- Role: joins a drone motor's magnet ring to its shaft and drives the propeller standing on it.
- z = 0 is the motor's mounting face, on the shaft's axis.
- Shaft: 6.025 across for the press fit, with a 7.5 collar whose top is at z = 16.3.
- Steel ring: bore 30.7, outside 33.5, top at z = 15, to be bonded on.
- Fourteen magnets inside the ring, each 21 degrees of arc, radius 14.2 to 15.33, top at z = 13.5. They need even spacing.
- Stator: radius 14 up to z = 13.5; coils up to z = 15.7 within radius 13.2.
- The propeller's plastic hub, 15 across, sits at z = 20 under a clamp nut and must not slip.
- 0.31 N m at 21,500 rpm. The coils need cooling air.
- 20,000 needed yearly.

Spin at 21,500 rpm asks for low mass and a true run, so the cap is 7075-T6 aluminium, with the shaft bore and the ring's spigot turned in one chucking. The spigot is 30.66, for a thin glue film in the ring.

Below the spigot a skirt 0.83 thick reaches down to z = 12, clear of the stator by 0.5. Fourteen teeth 1.1 wide are milled in it. They stand between the magnets' upper ends with about 0.05 a side, so the cap itself sets the pitch.

The underside at 16.3 rests on the shaft's collar and clears the coils by 0.6. Six windows let air through and leave spokes 2.2 wide. Where they are thinnest, about 1.5 at radius 14, each carries 0.31 / 0.014 / 6 = 3.7 N and bends at roughly 9 MPa.

The 13 mm seat has sixteen V grooves, 0.25 deep. The teeth between them bite into the hub, so torque doesn't rely on the shaft.

CAD program (CadQuery, mm):

```python
"""Bell cap."""

import math
import cadquery as cq

STATOR_H = 7
STATOR_Z = 6.5
GLUE = 0.04
BEARING_BORE = 6
BELL_D = 33.5
RING_BORE = 30.7
RING_Z = 5
RING_H = 10
POLES = 14
SPACER_W, SPACER_H = 1.1, 1.5  # teeth on the cap's skirt that set the magnets' pitch, 0.05 clear a side
CUP_D, CUP_Z, RIM_Z, CROWN_Z, SEAT_D, SEAT_Z = 29, 16.3, 17.4, 19.3, 13, 20
SPOKES, SPOKE_W, VENT_IN, VENT_OUT, VENT_R = 6, 2.2, 7.8, 14, 1.3
SEAT_GROOVES, GROOVE_DEPTH = 16, 0.25
STUD_D = 5
EDGE = 0.3


SPIGOT_Z, SPIGOT_R, RING_TOP = STATOR_Z + STATOR_H, (RING_BORE - GLUE) / 2, RING_Z + RING_H
SKIRT_Z = SPIGOT_Z - SPACER_H
BELL_SKIRT = [(SPIGOT_R - EDGE, SKIRT_Z), (SPIGOT_R, SKIRT_Z + EDGE), (SPIGOT_R, RING_TOP), (BELL_D / 2, RING_TOP)]
BELL_CROWN = [(BELL_D / 2, RIM_Z - 0.8), (BELL_D / 2 - 0.8, RIM_Z), (SEAT_D / 2, CROWN_Z), (SEAT_D / 2, SEAT_Z)]
BELL_CUP = [(CUP_D / 2, SKIRT_Z), (CUP_D / 2, CUP_Z), (BEARING_BORE / 2 + EDGE, CUP_Z), (BEARING_BORE / 2, CUP_Z + EDGE)]


def bell_vent():
    """One window between two spokes, about +x."""

    def corner(radius):
        angle = math.pi / SPOKES - math.asin(SPOKE_W / 2 / radius)
        return radius * math.cos(angle), radius * math.sin(angle)

    (x_in, y_in), (x_out, y_out) = corner(VENT_IN), corner(VENT_OUT)
    return (
        cq.Workplane("XY")
        .moveTo(x_in, -y_in)
        .lineTo(x_out, -y_out)
        .threePointArc((VENT_OUT, 0), (x_out, y_out))
        .lineTo(x_in, y_in)
        .threePointArc((VENT_IN, 0), (x_in, -y_in))
        .close()
        .extrude(SEAT_Z)
        .edges("|Z")
        .fillet(VENT_R)
    )


def turn(tool, k, count):
    """The tool at place k of count around the axis."""
    return tool.rotate((0, 0, 0), (0, 0, 1), k * 360 / count)


# The finished bell is balanced with dabs of resin, which are left off
vent = bell_vent()
groove = (
    cq.Workplane("YZ")
    .workplane(offset=STUD_D / 2)
    .polyline([(0, SEAT_Z - GROOVE_DEPTH), (2 * GROOVE_DEPTH, SEAT_Z + GROOVE_DEPTH), (-2 * GROOVE_DEPTH, SEAT_Z + GROOVE_DEPTH)])
    .close()
    .extrude(SEAT_D / 2)
)
half = SPACER_W / 2
spacer = (
    cq.Workplane("YZ")
    .workplane(offset=VENT_OUT)
    .polyline([(EDGE - half, SKIRT_Z), (half - EDGE, SKIRT_Z), (half, SKIRT_Z + EDGE), (half, SPIGOT_Z), (-half, SPIGOT_Z), (-half, SKIRT_Z + EDGE)])
    .close()
    .extrude(2)
)

# one for each magnet's end
pockets = cq.Workplane("XY").workplane(offset=SKIRT_Z).circle(BELL_D / 2).extrude(SPACER_H)
for k in range(POLES):
    pockets = pockets.cut(turn(spacer, k, POLES))

bell = (
    cq.Workplane("XZ")
    .polyline(BELL_SKIRT + BELL_CROWN + [(BEARING_BORE / 2, SEAT_Z)] + BELL_CUP[::-1])
    .close()
    .revolve(360, (0, 0, 0), (0, 1, 0))
    .cut(pockets)
)
for k in range(SPOKES):
    bell = bell.cut(turn(vent, k, SPOKES))
for k in range(SEAT_GROOVES):  # the teeth between them bite the propeller's hub
    bell = bell.cut(turn(groove, k, SEAT_GROOVES))

result = bell
```
